One side of a buoy's solar roof: it carries two panels and comes off with them on. 24 a year. Datum: centre of the top face, Y up the slope; mm.

- Panels 120 × 110 × 3, centred at x ±66, on foam gaskets pressed to 2. Under each, a box 20 × 16 × 11 at y −6, and a plug reaching to y 16.
- Two 4 mm leads run under the panels' upper halves and come up at x 0 and at one end.
- Clips, each with two M3 screws 16 apart, centred at (±63, −60.5) and (±48, 60.5), pairs along X; at (±131.5, 0) and (0, 0), pairs along Y.
- Supports 14 wide beneath, at x 0 and ±74, from y −48 to 66, with M4 screws 20 long at (±74, 61) and (0, −41), about 5 of it in the support.
- A hand leans anywhere with 100 N.
- Sun and rain.

A hand on an upper corner overhangs the last support's centre by 67 mm, which is 6.7 N m. With rails 16 mm wide and 15 mm deep, less a 4.5 mm screw hole, one rail alone takes that at about 16 MPa. The lower rail lies beyond the supports' ends: a hand on its corner is 130 mm out from the middle bar, which is 13 N m, or about 25 MPa in that rail alone, less its groove and channel. The rib at y −25, which rests on the outer supports, takes a share of it. ASA yields at about 40 MPa, so a plain ASA print will do. It is 282 × 132 mm and prints face up. The groove round its edge has 45° flanks and needs no support; it stops beside the upper screws, where the wall is only 2.75 mm.

Two openings of 110 × 100 mm leave a 5 mm ledge under each panel's rim for the gasket, and room for box and plug. A trough 32 mm wide and 9 mm deep crosses the middle bar and runs out past the panels' ends, so the leads pass below the panels.

The three M4 holes lie clear of the panels, one of them in the gap between the two. The clips screw into M3 heat-set inserts. A shallow channel along the rails stops at every clip and screw, so they bear on full faces.

The part in FreeCAD (millimetres):

```python
"""Solar frame."""

import FreeCAD as App
import Part
from FreeCAD import Vector

CLEAR = {3: 3.4, 4: 4.5, 5: 5.5, 12: 12.4, 16: 16.4}
INSERT_HOLE = {3: 4, 4: 5.6, 5: 6.4}
INSERT_DEPTH = {3: 7, 4: 7}
LEAD_IN = 0.6
FRAME_L, FRAME_W, FRAME_T, FRAME_ROUND, FRAME_GROOVE = 282, 132, 15, 3, 2.5
CHANNEL_W, CHANNEL_H, CHANNEL_LAND = 5, 2, 10
SEAM_W, SEAM_H = 1, 0.5  # the seam between its two bays is a groove in one piece
PANEL_L = 120
PANEL_W = 110
PANEL_X = 66
LEDGE = 5
RIB_Y, RIB_W, RIB_H = -25, 12, 10
WAY_Y, WAY_L, WAY_H, WAY_X = 33, 32, 9, 137  # troughs for the leads
CLIP_L = 32
CLIP_W = 14
CLIP_PITCH = 16
CLIP_OFF = 5.5
LOW_CLIP_X = 63
HIGH_CLIP_X = 48
RAFTER_X, FRAME_SCREW_Y, LOW_SCREW_Y = 74, 61, -41  # three screws in the open: a frame comes off with its panels on
FRAME_HOLES = [Vector(-RAFTER_X, FRAME_SCREW_Y, 0), Vector(0, LOW_SCREW_Y, 0), Vector(RAFTER_X, FRAME_SCREW_Y, 0)]
CLIP_Y, CLIP_X = PANEL_W / 2 + CLIP_OFF, PANEL_X + PANEL_L / 2 + CLIP_OFF


def spot(x, y, angle):
    return App.Placement(Vector(x, y, 0), App.Rotation(Vector(0, 0, 1), angle))


def block(length, width, height, x=0, y=0, top=0):
    """A box centred on x and y, down from top."""
    return Part.makeBox(length, width, height, Vector(x - length / 2, y - width / 2, top - height))


def rounded_block(length, width, height, radius, x=0, y=0):
    """A block with its upright edges rounded."""
    shape = block(length, width, height, x, y)
    return shape.makeFillet(radius, [e for e in shape.Edges if e.BoundBox.ZLength > height / 2])


EDGE_CLIP_SPOTS = []
for side in (-1, 1):
    EDGE_CLIP_SPOTS += [
        spot(side * LOW_CLIP_X, -CLIP_Y, 0),
        spot(side * HIGH_CLIP_X, CLIP_Y, 180),
        spot(side * CLIP_X, 0, side * 90),
    ]
MIDDLE_CLIP_SPOT = spot(0, 0, 90)
CLIP_HOLES = []
for clip in EDGE_CLIP_SPOTS + [MIDDLE_CLIP_SPOT]:
    for side in (-1, 1):
        CLIP_HOLES.append(clip.multVec(Vector(side * CLIP_PITCH / 2, 0, 0)))

frame = rounded_block(FRAME_L, FRAME_W, FRAME_T, FRAME_ROUND)
frame = frame.makeChamfer(LEAD_IN, [e for e in frame.Edges if e.BoundBox.ZLength < FRAME_T / 2])

grooves = []
diamond = [(-FRAME_GROOVE, 0), (0, -FRAME_GROOVE), (FRAME_GROOVE, 0), (0, FRAME_GROOVE), (-FRAME_GROOVE, 0)]
for side in (-1, 1):
    points = [Vector(-FRAME_L, side * FRAME_W / 2 + a, -FRAME_T / 2 + b) for a, b in diamond]
    grooves.append(Part.Face(Part.makePolygon(points)).extrude(Vector(2 * FRAME_L, 0, 0)))
    points = [Vector(side * FRAME_L / 2 + a, -FRAME_L, -FRAME_T / 2 + b) for a, b in diamond]
    grooves.append(Part.Face(Part.makePolygon(points)).extrude(Vector(0, 2 * FRAME_L, 0)))
for groove in grooves:
    frame = frame.cut(groove)

# the groove has a land beside each upper screw
for side in (-1, 1):
    frame = frame.fuse(block(CHANNEL_LAND, FRAME_GROOVE, 2 * FRAME_GROOVE,
                             side * RAFTER_X, (FRAME_W - FRAME_GROOVE) / 2, -FRAME_T / 2 + FRAME_GROOVE))
frame = frame.removeSplitter()

for side in (-1, 1):
    frame = frame.cut(rounded_block(PANEL_L - 2 * LEDGE, PANEL_W - 2 * LEDGE, FRAME_T, FRAME_ROUND, side * PANEL_X))

frame = frame.fuse(block(2 * CLIP_X, RIB_W, RIB_H, 0, RIB_Y, RIB_H - FRAME_T)).removeSplitter()
frame = frame.cut(rounded_block(2 * WAY_X, WAY_L, WAY_H, 2, 0, WAY_Y))

# a channel along the rails, with a land at each screw, corner and end of the middle bar
channel = block(2 * CLIP_X + CHANNEL_W, 2 * CLIP_Y + CHANNEL_W, CHANNEL_H)
channel = channel.cut(block(2 * CLIP_X - CHANNEL_W, 2 * CLIP_Y - CHANNEL_W, CHANNEL_H))
for clip in EDGE_CLIP_SPOTS:
    channel = channel.cut(block(CLIP_L, CLIP_W, CHANNEL_H).transformed(clip.toMatrix()))
for land in FRAME_HOLES + [Vector(x, y, 0) for x in (-CLIP_X, 0, CLIP_X) for y in (-CLIP_Y, CLIP_Y)]:
    channel = channel.cut(block(CHANNEL_LAND, CHANNEL_LAND, CHANNEL_H, land.x, land.y))
frame = frame.cut(channel)

# the seam, over each rail and down its face
seam = block(SEAM_W, FRAME_W, FRAME_T)
seam = seam.cut(block(SEAM_W, PANEL_W, FRAME_T))
seam = seam.cut(block(SEAM_W, FRAME_W - 2 * SEAM_H, FRAME_T, top=-SEAM_H))
frame = frame.cut(seam)

down = Vector(0, 0, -1)
for hole in CLIP_HOLES:
    frame = frame.cut(Part.makeCylinder(INSERT_HOLE[3] / 2, INSERT_DEPTH[3], hole, down))
for hole in FRAME_HOLES:
    frame = frame.cut(Part.makeCylinder(CLEAR[4] / 2, 3 * FRAME_T, hole + Vector(0, 0, FRAME_T), down))

result = frame.removeSplitter()
Part.show(result)
```
